An extruder's drive motor leaves its cabinet through an opening 320 wide and 470 high in the right end panel; in service this cover closes the opening and carries the fan that cools the motor. From the opening's centre, M5 threaded inserts with heads 10 across sit at the corners and mid-sides of a rectangle 346 wide and 496 high, and the motor's axis is 79 lower. The fan weighs 1.8 kg, has a bezel 251 square and snaps into a cut-out 224 square in sheet 2 thick. The cover is visible, stands in a dry laboratory, may open only with a tool, and is needed 12 times a year.

Sheet thickness is settled by the fan, whose clips grip 2 mm. A flat plate of 304 is enough for its 1.8 kg, so the hatch is laser-cut without a bend and brushed.

It measures 372 × 522, which laps the opening by 26 all round. The eight 5.5 mm screw holes run down the middle of that lap, 13 from the opening's edge and 13 from the hatch's own, so each 10 mm insert head is fully covered.

The fan's cut-out is centred 79 below the middle, in line with the motor, so that the air blows along it. Its lower edge is then 79 + 112 = 191 down, and the opening ends at 235. The 44 between them leave room for the fan's body and clips behind the sheet.

At (0.372 × 0.522 − 0.224²) × 2 × 7.9 = 2.3 kg, plus the fan, one person can lift it away.

The model, in build123d:

```python
"""Hatch. It carries the motor's fan, and is screwed over the opening through which the drive comes out.

x is out from the end panel's face, y back from the cabinet's front and z up from the floor; the opening's centre is at HATCH_AT.
"""

from build123d import *

SKIN = 2
HATCH_AT, HATCH, HATCH_LAP = (262, 835), (320, 470), 26  # in the right end, in line with the motor
HATCH_SCREWS = [(HATCH_AT[0] + y * (HATCH[0] + HATCH_LAP) / 2, HATCH_AT[1] + z * (HATCH[1] + HATCH_LAP) / 2) for y in (-1, 0, 1) for z in (-1, 0, 1) if y or z]
FANS_AT = ((560, 300), (HATCH_AT[0], 756))
FAN_CUT = 224
CLEAR = {3: 3.4, 4: 4.5, 5: 5.5, 6: 6.6, 8: 9, 10: 11, 12: 13.5}
CUT, ORIGIN = Mode.SUBTRACT, ((0, 0),)


def rounded(u0, u1, v0, v1, radius):
    with BuildSketch() as sketch:
        with Locations(((u0 + u1) / 2, (v0 + v1) / 2)):
            RectangleRounded(u1 - u0, v1 - v0, radius)
    return sketch.sketch


def tablet(width, height, radius, at=(0, 0)):
    return rounded(at[0] - width / 2, at[0] + width / 2, at[1] - height / 2, at[1] + height / 2, radius)


def across(axis, level):
    return {"X": Plane.YZ.offset(level), "Y": Plane.XZ.offset(-level), "Z": Plane.XY.offset(level)}[axis]


def prism(sketch, start, end, axis="Z", mode=Mode.ADD):
    extrude(across(axis, min(start, end)) * sketch, amount=abs(end - start), dir=getattr(Axis, axis).direction, mode=mode)


def block(x0, x1, y0, y1, z0, z1, mode=Mode.ADD):
    with Locations(((x0 + x1) / 2, (y0 + y1) / 2, (z0 + z1) / 2)):
        Box(abs(x1 - x0), abs(y1 - y0), abs(z1 - z0), mode=mode)


def rod(diameter, start, end, axis="Z", at=ORIGIN, mode=Mode.ADD):
    middle = (start + end) / 2
    with Locations(*[{"X": (middle, u, v), "Y": (u, middle, v), "Z": (u, v, middle)}[axis] for u, v in at]):
        Cylinder(diameter / 2, abs(end - start), rotation={"X": (0, 90, 0), "Y": (90, 0, 0), "Z": (0, 0, 0)}[axis], mode=mode)


def hole(diameter, start, end, axis="Z", at=ORIGIN):
    rod(diameter, start, end, axis, at, CUT)


y, z = FANS_AT[1]
with BuildPart() as part:
    prism(tablet(*[size + 2 * HATCH_LAP for size in HATCH], 6, HATCH_AT), 0, SKIN, "X")
    block(0, SKIN, y - FAN_CUT / 2, y + FAN_CUT / 2, z - FAN_CUT / 2, z + FAN_CUT / 2, CUT)
    hole(CLEAR[5], 0, SKIN, "X", HATCH_SCREWS)

result = part.part
```
